Please design the hand lever of a caulking gun. All positions are from its pivot axis, with the gun level.

It turns on a 5 mm pin through a body boss 11 mm wide. A second 5 mm pin, 9 mm behind and 13.5 mm above the pivot when the lever is open, pushes a plate tail 11 mm wide that hangs in line with the boss. Both pins step down to 4 mm at one end. A bar of the body, also 11 mm wide, lies 12 to 39 mm in front of the pivot and 5 to 9 mm above it, and the lever must straddle it as it turns.

Squeezing turns the lever about 69 degrees, until it lands on the grip. The grip's front edge runs from 3 mm behind and 7 mm under the pivot to 30 mm behind and 92 mm under, but there it is a rib only 8.5 mm wide, which goes in between the lever's sides. The lever lands on the 15 mm wide flange behind the rib, whose front runs from 18 mm behind and 24.5 mm under the pivot to 31 mm behind and 88.5 mm under.

The second pin must deliver 500 N from less than 100 N of hand force, friction included. The hardest squeeze is 170 N at the lever's end. Wet hands, outdoor use, 200,000 a year, lowest cost.

Both the boss and the plate's tail have to sit inside the lever, so a channel suits it: 1.5 mm S355, 15 mm wide outside and 12 mm inside, pressed and powder coated.

The second pin's arm is sqrt(9² + 13.5²) = 16.2 mm. A length of 102 mm needs 500 x 16.2 / 102 = 79 N at the end, but a hand can't press there with all its fingers. Four fingers centre about 60 mm from the pivot, where it takes 500 x 16.2 / 60 = 135 N before friction, so the lever misses the 100 N by at least 35 N. No shape of lever cures that within the brief, which fixes the second pin's place. Even before friction, the fingers would have to centre 500 x 16.2 / 100 = 81 mm from the pivot. At 20 mm a finger the lowest would then press at 111 mm, but the grip's front edge ends at 97 mm.

So the lead engineer must choose before the lever is tooled. One way is to bring the second pin in to 10 mm from the pivot, with the plate's tail reaching down to it. Both would then run into the body, which reaches 9 mm above the pivot. So the body there and its bar must drop 4 mm, the stops for pin and plate must move 3.5 mm forward, and the lever's back must be cut away some 6 mm further to clear the bar. Then 500 x 10 / 60 = 83 N leaves 17 N for friction and the return spring, but the pin's stroke falls from 18.5 to 11.4 mm. The hardest squeeze also rises from the 1200 N that the frame is drawn for to 1200 x 16.2 / 10 = 1944 N, and the plates, rod and frame must be made to bear that. The other way is to leave the pin where it is and give up one of the two figures: either the hand gives 135 N and friction on top, or 100 N of hand force gives less than 100 x 60 / 16.2 = 370 N at the pin. The model below has the second pin where the brief puts it, 16.2 mm from the pivot.

The back is waved at 20 mm pitch to give the fingers a hold. The waves are only 1.4 mm high and the corners are rounded 4.5 mm, so the sheet forms without tearing. Near the pivot the back is cut away, and two deep cheeks carry the load. Where the back ends they are 17 mm high and see 170 x 93 / 144 = 110 MPa.

The holes are pierced after forming so that they line up: 5.2 mm in one cheek and 4.2 mm in the other, to suit the stepped pins. The cheeks' edges land on the grip as the closed stop.

CAD program (OpenSCAD, mm):

```openscad
/*
Trigger, from its pivot axis, with x along its back toward the rear and z toward the fingers. In the level gun, open, its front end hangs 43.5 degrees down.
*/

$fn = 96;
ARC_STEPS = 16;  // facets along each arc of a point list

TRIGGER_W = 15;
TRIGGER_T = 1.5;
TRIGGER_R = 4.5;
TRIGGER_LEAN = 43.5;
WAVES = 4;
WAVE_PITCH = 20;
CREST_R = 9;
HOLLOW_R = 27;
FIRST_HOLLOW = [-90.5, 14];
CHEEK_TOP = 12;
CHEEK = [
    [-101.8, 18], [-95.5, 5, 15], [-44, 3, 150], [5, -8.2, 20],
    [19.5, -2.8, 11], [21.8, CHEEK_TOP, 6.5], [-9, CHEEK_TOP, 5], [-16.5, 18]
];
DRIVE_PIN = [9, 13.5];  // from the pivot in the side view, trigger open
TRIGGER_HOLES = [
    [0, 0],
    [DRIVE_PIN[0] * cos(TRIGGER_LEAN) + DRIVE_PIN[1] * sin(TRIGGER_LEAN),
     DRIVE_PIN[1] * cos(TRIGGER_LEAN) - DRIVE_PIN[0] * sin(TRIGGER_LEAN)]
];
RIVET_D = 5;
RIVET_TAIL_D = 4;
RIVET_PLAY = 0.2;


function arc(centre, r, from, to) = [
    for (i = [0 : ARC_STEPS])
        let (a = from + (to - from) * i / ARC_STEPS)
        centre + r * [cos(a), sin(a)]
];

function unit(v) = v / norm(v);

// The arc that rounds corner c between its neighbours a and b.
function corner(a, c, b, r) =
    let (
        u = unit(a - c),
        v = unit(b - c),
        inward = unit(u + v),
        half = acos(u * v) / 2,
        middle = atan2(-inward[1], -inward[0]),
        sweep = sign(cross(c - a, b - c)) * (90 - half)
    )
    arc(c + inward * r / sin(half), r, middle - sweep, middle + sweep);

// A polygon through [x, y] or [x, y, corner radius].
module rounded(points) {
    n = len(points);
    corners = [for (p = points) [p[0], p[1]]];
    polygon([
        for (i = [0 : n - 1])
            each len(points[i]) == 3
                ? corner(corners[(i + n - 1) % n], corners[i], corners[(i + 1) % n], points[i][2])
                : [corners[i]]
    ]);
}

// The trigger's wavy line in the side view, at a depth below its outside.
function wave(depth) =
    let (
        turn = asin(WAVE_PITCH / 2 / (CREST_R + HOLLOW_R)),
        crest = CREST_R - depth,
        hollow = HOLLOW_R + depth,
        // centre of the first hollow, and the height of the crests' centres
        x = FIRST_HOLLOW[0],
        z = FIRST_HOLLOW[1] + HOLLOW_R,
        crest_z = z - (CREST_R + HOLLOW_R) * cos(turn),
        // where the last hollow ends
        join = [x + WAVES * WAVE_PITCH + hollow * sin(turn), z - hollow * cos(turn)]
    )
    [
        each arc([x, z], hollow, 270 - 30, 270 + turn),
        for (i = [1 : WAVES])
            let (top = arc([x + (i - 0.5) * WAVE_PITCH, crest_z], crest, 90 + turn, 90 - turn))
            each concat(
                [for (j = [1 : ARC_STEPS - 1]) top[j]],
                arc([x + i * WAVE_PITCH, z], hollow, 270 - turn, 270 + turn)
            ),
        join + 1.5 * WAVE_PITCH * [cos(turn), sin(turn)]
    ];

// The trigger's wavy form as a solid, longer and deeper than the trigger: its outside at 0, its inside at one thickness.
module channel(inset) {
    half_width = TRIGGER_W / 2 - inset;
    r = TRIGGER_R - inset;

    // across the back, from side to side: [y, height from the outside]
    section = concat(
        arc([half_width - r, -TRIGGER_R], r, 0, 90),
        arc([r - half_width, -TRIGGER_R], r, 90, 180)
    );
    side = wave(TRIGGER_R);
    n = len(side);
    rows = len(section) + 2;

    points = [
        for (p = side) [p[0], half_width, -CHEEK_TOP],
        for (s = section) for (p = wave(-s[1])) [p[0], s[0], p[1]],
        for (p = side) [p[0], -half_width, -CHEEK_TOP]
    ];
    skin = [
        for (j = [0 : rows - 1]) for (i = [0 : n - 2])
            let (k = (j + 1) % rows)
            [j * n + i, j * n + i + 1, k * n + i + 1, k * n + i]
    ];
    // each end has a rounded upper face and a rectangular lower one
    ends = [
        [for (j = [1 : rows - 2]) j * n],
        [for (j = [0, 1, rows - 2, rows - 1]) j * n],
        [for (j = [rows - 2 : -1 : 1]) j * n + n - 1],
        [for (j = [rows - 1, rows - 2, 1, 0]) j * n + n - 1]
    ];
    polyhedron(points, concat(skin, ends), convexity = 10);
}

module cheek() {
    rotate([90, 0, 0])
        linear_extrude(2 * TRIGGER_W, center = true, convexity = 4)
            rounded(CHEEK);
}

module trigger() {
    difference() {
        intersection() {
            channel(0);
            cheek();
        }
        channel(TRIGGER_T);
        for (rivet = [[RIVET_D, 90], [RIVET_TAIL_D, -90]])
            for (p = TRIGGER_HOLES)
                translate([p[0], 0, p[1]])
                    rotate([rivet[1], 0, 0])
                        cylinder(d = rivet[0] + RIVET_PLAY, h = TRIGGER_W);
    }
}

trigger();
```
